Between the gear and the motor of a robot's elbow joint sits a cover that closes the motor, carries its front bearing and centres it on the gear. Datum: the gear ring's face, z toward the motor.

- Gear ring: 135 mm outside; at least 3 mm of its rim is free behind the datum.
- Twelve M6 screws on 120 mm run through motor flange, this part and gear ring.
- Motor housing: its flange seats at z = 7, with a bore of 100.06 mm.
- Ball bearing: 52 mm outside, 7 wide, from z = 4. It takes up to 350 N of thrust toward the gear.
- The gear's turning parts reach z = 0 within 101 mm diameter.
- Motor windings, 77.6 mm inside, begin at z = 10.5.
- The barrel round it has a 144 mm bore.
- Motor torque is 4.2 N m; the gear's output torque bypasses this part.
- 200 a year.

Loads are small here; position is what counts. All three fits, on gear ring, motor and bearing, have to run on one axis, so I turn the plate from 6061-T6.

It is 141 mm across and 7 mm thick where the screws clamp it. A 3 mm skirt, bored 135.03 mm, slips over the gear ring. On the other side a 100.03 mm step, 2 mm high, centres the motor housing.

The bearing would stick out if it sat on top of the plate, so it is sunk: its seat begins 4 mm up, in a hub 58 mm across that ends inside the windings' bore. A lip with a 49 mm bore behind it takes the thrust.

Gear parts turn right up to the datum, so the face is relieved by 1.5 mm within 104 mm diameter. The step ends at z = 9, which leaves 1.5 mm to the windings. Twelve 6.6 mm holes finish it.

CAD program (CadQuery, mm):

```python
"""Medium front plate. z = 0 is the housing's output end; the datum, the gear ring's face, lies at z = 77."""

import cadquery as cq

SLIP = 0.03  # play of a register in the drive, on the diameter
LEAD = 0.5  # lead-in chamfer
PILOT = 3  # depth of a register
BEARING_W = 7
CLEAR = {3: 3.4, 4: 4.5, 5: 5.5, 6: 6.6, 8: 9, 10: 11, 12: 13.5, 16: 17.5}

bearing_od = 52
case_d = 141
teeth_d = 101.6
spline = (135, 17, 120, 6, 40, 12)  # circular spline: outside, width, bolt circle, thread, screw length, screws
plate_t = 7  # front plate and motor housing's flange
motor = (100, 27, 75, 62, 6, 2.5)  # stator outside, stack, air gap diameter, rotor bore, end winding, bare rim

spline_top = 77
can_z = spline_top + plate_t
front_bearing = spline_top + 4

r, spline_r, relief_r, seat_r = case_d / 2, spline[0] / 2 + SLIP / 2, round(teeth_d / 2 + 1.5), bearing_od / 2
pilot_r, low, top = motor[0] / 2 + SLIP / 2, spline_top - PILOT, front_bearing + BEARING_W

section = [
    (spline_r, low + LEAD), (spline_r + LEAD, low),
    (r - 0.3, low), (r, low + 0.3),
    (r, can_z - LEAD), (r - LEAD, can_z),
    (pilot_r, can_z),
    (pilot_r, can_z + 2 - LEAD), (pilot_r - LEAD, can_z + 2),
    (seat_r + 3, can_z + 2),
    (seat_r + 3, top - 0.3), (seat_r + 3 - 0.3, top),
    (seat_r + LEAD, top), (seat_r, top - LEAD),
    (seat_r, front_bearing),
    (seat_r - 1.5, front_bearing),
    (seat_r - 1.5, spline_top + 1.5),
    (relief_r, spline_top + 1.5),
    (relief_r, spline_top),
    (spline_r, spline_top),
]

result = (
    cq.Workplane("XZ")
    .polyline(section)
    .close()
    .revolve(360, (0, 0, 0), (0, 1, 0))
    .copyWorkplane(cq.Workplane("XY", origin=(0, 0, can_z)))
    .polarArray(spline[2] / 2, 180 / spline[5], 360, spline[5])
    .hole(CLEAR[spline[3]])
)
```
